- Rear wall of a hollow column that holds a lifting boom's pivot. Distances run down the column from the pivot axis, and sideways from its centre.
- Fits between two side plates, 92 mm apart, each 190 x 12 mm with four 16 mm ports across it, 200 mm down. The hull floor is 1053 mm down.
- The column takes a pull of up to 70 kN along it and, with the boom low, a push of up to 28 kN forward at the pivot.
- Hose nuts inside, 200 to 230 mm down, must be reached by hand tools from behind. The opening's cover has M6 screws at ±30 mm, 124 and 266 mm down.
- Sensor bracket: two M8 at ±18 mm, about 300 mm down.
- A tail beam is welded on from 517 to 724 mm down.
- A 22 mm motor cable leaves 785 mm down, through clip-on edge trim.
- Used outdoors; 60 a year.

This wall closes the box but can be opened up, because the side plates alone carry the load. Across their ports the pull gives 70,000 N / 3024 mm² = 23 MPa, and the forward push 28,000 N × 200 mm / 108,000 mm³ = 52 MPa. That allows a hand hole of 76 x 120 mm at the hose nuts, which leaves 8 mm of plate on each side.

The plate is 10 mm S355, laser-cut to 92 x 1053 mm and welded between the sides. Its thickness gives the M6 and M8 screws a full thread without nuts, which nobody could hold inside a closed column.

The cable slot is 64 x 50 mm with 15 mm corners, so the trim follows its edge and the cable has room to bend. It lies 37 mm below the tail beam, clear of that weld. Hand hole and slot are cut in the same pass as the outline.

CAD program (CadQuery, mm):

```python
"""Column back. y = 0 is the pivot axis and y runs up the column, so places down it are negative; z = 0 is the inner face."""

from math import cos, radians, sin
import cadquery as cq

SIDES = (-1, 1)
WALL_T = 10
FLOOR_Z, FLOOR_T = 95, 15
FLOOR_TOP = FLOOR_Z + FLOOR_T
PIVOT, LEAN = (1525, 1155), 14
COLUMN_W = 95
COLUMN_Y = 46
HATCH_S = -195
HATCH = (76, 120, 15)
HATCH_SCREWS = (30, 71)
BRACKET_SCREWS = (-18, 18)
DRIVE_LEAD_Z = 370
COLUMN_SLOT = (64, 50, 15)
BRACKET_Z = 790


def column_s(z, offset):
    """How far up the column from the pivot a line parallel to its axis, offset behind it, is at height z above the ground. The column leans back by LEAN degrees."""
    return (z - PIVOT[1] + offset * sin(radians(LEAN))) / cos(radians(LEAN))


BRACKET_SCREW_S = column_s(BRACKET_Z, COLUMN_W) + 52
HATCH_HOLES = [(a * HATCH_SCREWS[0], b * HATCH_SCREWS[1]) for a in SIDES for b in SIDES]


def window(x, y, w, h, r):
    """A cutter for a rounded opening."""
    return cq.Workplane("XY").moveTo(x, y).rect(w, h).extrude(WALL_T).edges("|Z").fillet(r)


foot = column_s(FLOOR_TOP, COLUMN_W)
result = (
    cq.Workplane("XY")
    .moveTo(0, foot / 2)
    .rect(2 * COLUMN_Y, -foot)
    .pushPoints([(y, BRACKET_SCREW_S) for y in BRACKET_SCREWS])
    .circle(8 / 2)
    .pushPoints([(y, HATCH_S + s) for y, s in HATCH_HOLES])
    .circle(6 / 2)
    .extrude(WALL_T)
    .cut(window(0, HATCH_S, *HATCH))
    .cut(window(0, column_s(DRIVE_LEAD_Z, COLUMN_W), *COLUMN_SLOT))
)
```
